- Carries one end of a 38 kg vacuum pump on two swivel casters. Two per pump, 600 a year; one shape serves both ends.
- It hangs under a 2.5 mm steel tray. Distances below run from the tray's end face and centreline.
- Caster plates: 26 wide, 40 mm long, centred 28 mm from the end and 71 mm to either side. Their top faces lie 18.5 mm below the sheet. Each has four holes for M4, 16 × 30 mm apart, reached from below only.
- Room: 173 mm between the side skirts. The end skirt is 2.5 mm thick. All skirts have 2 mm inside bends and end 18.5 mm below the sheet.
- Nuts 8 mm across hang 2 mm under the sheet, 35 and 49 mm from the front end and 62 mm from the rear end.
- Load: on an uneven floor two diagonal casters carry everything, 38 × 9.81 / 2 = 186 N each.

Two casters need a firm seat 18.5 mm under a thin tray. I fold a channel from 2.5 mm DC01, the tray's own thickness, and weld it under the sheet, so that both form a closed box. At 600 a year, laser and press brake need no special tools.

The channel is 52 mm wide and 172 mm long. Its legs stand 4.5–7 and 54–56.5 mm from the tray's end. That is just past the end skirt's bend, and between the hanging nuts, which reach 53 mm at the front and start at 58 mm at the rear.

Only the inner leg can be welded to the sheet. At the other, the end skirt leaves the torch a slot 2 mm wide and 18.5 mm deep, and the box shuts the far side. That leg just bears on the sheet, against which the load presses it. To hold it there, I weld the floor's two ends from below to the side skirts' lower edges, across gaps of 0.5 mm: a 20 mm seam each, 18–38 mm from the tray's end and ground flush.

Taken as one central force on a strip as wide as the caster plate, the load gives 186 × 47 / 4 / (26 × 2.5² / 6) = 81 MPa, which this steel bears.

No spanner reaches into the closed box, so eight 5.4 mm holes take clinch nuts. The four nearest the end skirt lie only 1.3 mm from the bend, and folding would pull them oval, so that the nuts could spin. So I have these four cut at 4 mm and drilled out to 5.4 mm after folding, before the nuts are pressed in; the model shows all eight as finished, at 5.4 mm. The legs' upper corners are cut off by 2 mm to clear the side skirts' bends. Powder coating follows welding.

CAD program (CadQuery, mm):

```python
"""Caster rail. A channel welded across the underside of the tray

z = 0 is the casters' seat, and the sheet lies above. The origin is on the tray's centreline, 30.5 mm from its end face, which lies towards -y."""

import cadquery as cq

BOTH = (1, -1)
CLINCH_HOLE = 5.4


def corners(size, centre=(0, 0)):
    return [(centre[0] + a * size[0] / 2, centre[1] + b * size[1] / 2) for a in BOTH for b in BOTH]


TRAY_H = 21
TRAY_T = 2.5
TRAY_R = 2
CASTER_X, CASTER_IN, CASTER_HOLES = 71, 28, (16, 30)
RAIL_IN = 30.5
RAIL_W = 52
RAIL_L = 172  # the floor's ends are welded to the side skirts, across gaps of 0.5
RAIL_HOLES = [p for s in BOTH for p in corners(CASTER_HOLES, (s * CASTER_X, CASTER_IN - RAIL_IN))]

high = TRAY_H - TRAY_T
inside = (
    cq.Workplane("XY", origin=(0, 0, TRAY_T))
    .box(RAIL_L, RAIL_W - 2 * TRAY_T, high, centered=(True, True, False))
    .edges("|X and <Z")
    .fillet(TRAY_R)
)
# Finished size; the four holes nearest the end skirt are cut at 4 and drilled out after folding
holes = cq.Workplane("XY").pushPoints(RAIL_HOLES).circle(CLINCH_HOLE / 2).extrude(TRAY_T)

rail = (
    cq.Workplane("XY")
    .box(RAIL_L, RAIL_W, high, centered=(True, True, False))
    .edges("|X and <Z")
    .fillet(TRAY_R + TRAY_T)
    .cut(inside)
    .edges("|Y and >Z")
    .chamfer(TRAY_R)
    .cut(holes)
)

result = rail
```
